Please design the carrier for an optical code disc on the end of a robot's motor shaft, which turns at up to 6,060 rpm. Heights are from the housing's rear face.

The shaft is Ø14.96, with a flat 6.9 mm from its axis, and ends at 11.2. A retaining ring on it reaches up to 7.2. The disc is Ø28, 0.5 thick, with an 18 mm bore. Its upper face belongs at 11.7, which leaves 0.8 mm to the reader. The reader starts 9.5 mm from the axis.

Tolerances add up, so the disc must be adjustable by 0.4 mm up and down, then stay put. It must also come off again, because brake and bearings lie behind it. A key can reach in from the side at a height of about 9.4. Keep within a radius of 20 mm. We need 18,000 a year.

A press fit would hold the disc but allow neither setting nor service. The hub therefore slides on the shaft with a 15 mm bore and is locked by one M2 set screw on the shaft's flat. The flat also keeps the screw's burr off the round surface, so the hub comes off again.

It stands from 7.6 to 11.2, which leaves the 0.4 mm of downward travel above the retaining ring. At Ø22 the wall is 3.5 mm. A 3 mm set screw ends 1.1 mm below the hub's outside and bears on 2.4 mm of thread.

On top a low collar, 0.05 mm under the disc's bore, centres the disc while it is glued to the face below. The collar is 0.8 mm high and stays inside the reader's radius.

Turned from 6061-T6 tube in collets, bore and collar run true to each other, and the hub adds little inertia.

The part in FreeCAD (millimetres):

```python
"""Encoder hub. Slides on the shaft's end and is held by a set screw, so that the disc's gap can be set, and brake and bearings changed.
z = 0 is the hub's underside, which stands 7.6 above the housing's rear face."""

import FreeCAD as App
import Part
from FreeCAD import Vector

GLUE = 0.025
TAIL_D = 15
HUB_D = 22
HUB_H = 3.6
HUB_LIP = 0.8
HUB_TAP = (4.5, 5.5)
DISC_BORE = 18


def turned(corners):
    """The solid that a half section of (radius, z) sweeps about z."""
    points = [Vector(r, 0, z) for r, z in corners]
    face = Part.Face(Part.makePolygon(points + points[:1]))
    return face.revolve(Vector(0, 0, 0), Vector(0, 0, 1), 360)


bore = TAIL_D / 2
rim = HUB_D / 2
lip = DISC_BORE / 2 - GLUE
top = HUB_H + HUB_LIP

hub = turned([(bore, 0.3), (bore + 0.3, 0), (rim - 0.3, 0), (rim, 0.3), (rim, HUB_H), (lip, HUB_H),
              (lip, top - 0.2), (lip - 0.2, top), (bore, top)])

# The M2 thread at its major diameter; it runs out into the bore
screw = Part.makeCylinder(2 / 2, HUB_TAP[0] + 1, Vector(rim + 1, 0, HUB_H / 2), Vector(-1, 0, 0))

result = hub.cut(screw)
Part.show(result)
```
